The fixed half of a drone motor needs a body that joins stator, bearings and arm. Heights are from the arm's top face. Four M3 screws on a 19 mm circle enter 3.5 mm from below. Two 6 x 12 x 4 mm bearings carry the shaft; the lower one starts at 3 mm, above an 8 mm washer and an O-ring on the shaft, and the upper one ends at 13.3. The stator has a 14.04 mm bore with a flat and rests at 6.2, and its coils hang down to 5.0. Three winding ends, each 2.4 mm across with its sleeve and 2.5 mm apart, leave between two of the screws and must be tied down with heat-shrink. Thrust is 20 N and torque 0.29 N m, outdoors. 2,000 a year.

Bearing seats that must share one axis make this a turned part, with the foot milled afterwards. The walls are thin, so it is 7075-T6 aluminium.

A 14 mm tube holds the stator outside and both bearings inside, with a 1 mm wall. The bearings are pressed in from opposite ends against a land 2.3 mm high, which fixes their spacing. A 15.4 mm shoulder carries the stator at 6.2 mm. A flat on the tube, 6.7 mm from the axis, takes the torque with the glue and turns the winding ends to the right side; it leaves 0.7 mm of wall.

The foot is 4.2 mm thick, enough for the screws and 0.8 mm below the coils. It is cut back to four ears. Between two of them runs a tongue 7.4 mm wide, the width of the three sleeved ends. Its outer part is 1 mm thick, and raised 0.3 mm underneath so that the heat-shrink can pass round it.

The model, in FreeCAD:

```python
"""Motor base."""

import math

import FreeCAD as App
import Part
from FreeCAD import Vector

MOTOR_PCD = 19  # standard motor foot: four M3 on a 19 circle
FOOT_TURN = 45  # from the arm to the first screw: the leads leave between two ears, and one motor fits every corner
FOOT_T = 4.2
FOOT_HUB = 17.4
EAR_D = 5.8
FOOT_CORNER = 1.7
TRAY_X = (9.9, 17.5)  # the tongue that carries the leads, from the motor's axis
TRAY_Z = (0.3, 1.3)
TRAY_W = 7.4
TRAY_RELIEF = 12.6  # from this radius on the heat-shrink passes under the tongue
TUBE_D = 14
TUBE_FLAT = 6.7  # from the axis; it clocks the stator
TUBE_SHOULDER = 15.4
TUBE_TOP = 13.3
LAND_D = 10.8
BEARING = (6, 12, 4)  # MR126ZZ
BEARING_PRESS = 0.006  # outer rings in the base
BEARING_Z = (3, TUBE_TOP - BEARING[2])
STATOR_Z = 6.2
BELL_D = 33.5


def section(points):
    """Half a section (radius, z), revolved about z."""
    corners = [Vector(r, 0, z) for r, z in points]
    face = Part.Face(Part.makePolygon(corners + corners[:1]))
    return face.revolve(Vector(0, 0, 0), Vector(0, 0, 1), 360)


def polar(radius, angle):
    a = math.radians(angle)
    return Vector(radius * math.cos(a), radius * math.sin(a), 0)


def arc(centre, radius, start, end):
    points = [centre + polar(radius, a) for a in (start, (start + end) / 2, end)]
    return Part.Arc(*points).toShape()


def line(start, end):
    return Part.LineSegment(start, end).toShape()


def base_outline():
    """Four ears, and between two of them the tongue for the leads, along -x."""
    hub, ear, reach = FOOT_HUB / 2, EAR_D / 2, MOTOR_PCD / 2
    # inside corners between the hub and the sides of an ear
    corner_r = hub + FOOT_CORNER
    swing = math.degrees(math.asin((ear + FOOT_CORNER) / corner_r))
    front, back = FOOT_TURN, 180 - FOOT_TURN

    half = []
    for turn in (front, back):
        centre = polar(corner_r, turn - swing)
        half.append(arc(centre, FOOT_CORNER, turn - swing + 180, turn + 90))
        half.append(line(centre + polar(FOOT_CORNER, turn + 90), polar(reach, turn) + polar(ear, turn - 90)))

    # far side of the front ear, and the hub up to the back ear
    centre = polar(corner_r, front + swing)
    half.append(arc(polar(reach, front), ear, front - 90, front + 90))
    half.append(line(polar(reach, front) + polar(ear, front + 90), centre + polar(FOOT_CORNER, front - 90)))
    half.append(arc(centre, FOOT_CORNER, front - 90, front + swing - 180))
    half.append(arc(Vector(0, 0, 0), hub, front + swing, back - swing))

    # the inside corner between the back ear's round end and the tongue
    tip = polar(reach, back)
    y = TRAY_W / 2 + FOOT_CORNER
    x = tip.x - math.sqrt((ear + FOOT_CORNER) ** 2 - (tip.y - y) ** 2)
    lean = math.degrees(math.atan2(tip.y - y, tip.x - x))
    half.append(arc(tip, ear, back - 90, lean + 180))
    half.append(arc(Vector(x, y, 0), FOOT_CORNER, lean, -90))

    # the tongue
    round_r = 1.2
    end_x, side_y = -TRAY_X[1], TRAY_W / 2
    half.append(line(Vector(x, side_y, 0), Vector(end_x + round_r, side_y, 0)))
    half.append(arc(Vector(end_x + round_r, side_y - round_r, 0), round_r, 90, 180))

    edges = half + [e.mirror(Vector(0, 0, 0), Vector(0, 1, 0)) for e in half]
    edges.append(arc(Vector(0, 0, 0), hub, swing - front, front - swing))
    edges.append(line(Vector(end_x, side_y - round_r, 0), Vector(end_x, round_r - side_y, 0)))
    return Part.Face(Part.Wire(Part.sortEdges(edges)[0]))


seat, low, high = (BEARING[1] - BEARING_PRESS) / 2, BEARING_Z[0] + BEARING[2], BEARING_Z[1]

base = base_outline().extrude(Vector(0, 0, FOOT_T))
tube = section([(0, FOOT_T), (TUBE_SHOULDER / 2, FOOT_T), (TUBE_SHOULDER / 2, STATOR_Z), (TUBE_D / 2, STATOR_Z), (TUBE_D / 2, TUBE_TOP - 0.3),
                (TUBE_D / 2 - 0.3, TUBE_TOP), (0, TUBE_TOP)])
base = base.fuse(tube).removeSplitter()
bore = section([(0, 0), (seat + 0.3, 0), (seat, 0.3), (seat, low), (LAND_D / 2, low), (LAND_D / 2, high), (seat, high), (seat, TUBE_TOP - 0.3),
                (seat + 0.3, TUBE_TOP), (0, TUBE_TOP)])
base = base.cut(bore)
for i in range(4):
    base = base.cut(Part.makeCylinder(1.5, FOOT_T + 2, polar(MOTOR_PCD / 2, FOOT_TURN + 90 * i) - Vector(0, 0, 1)))  # M3
base = base.cut(Part.makeBox(TRAY_X[1], FOOT_HUB, FOOT_T, Vector(-TRAY_X[0] - TRAY_X[1], -FOOT_HUB / 2, TRAY_Z[1])))
base = base.cut(section([(TRAY_RELIEF, 0), (BELL_D, 0), (BELL_D, TRAY_Z[0]), (TRAY_RELIEF + TRAY_Z[0], TRAY_Z[0])]))
base = base.cut(Part.makeBox(TUBE_D, TUBE_D, TUBE_TOP, Vector(TUBE_FLAT, -TUBE_D / 2, STATOR_Z)))

result = base.removeSplitter()
Part.show(result)
```
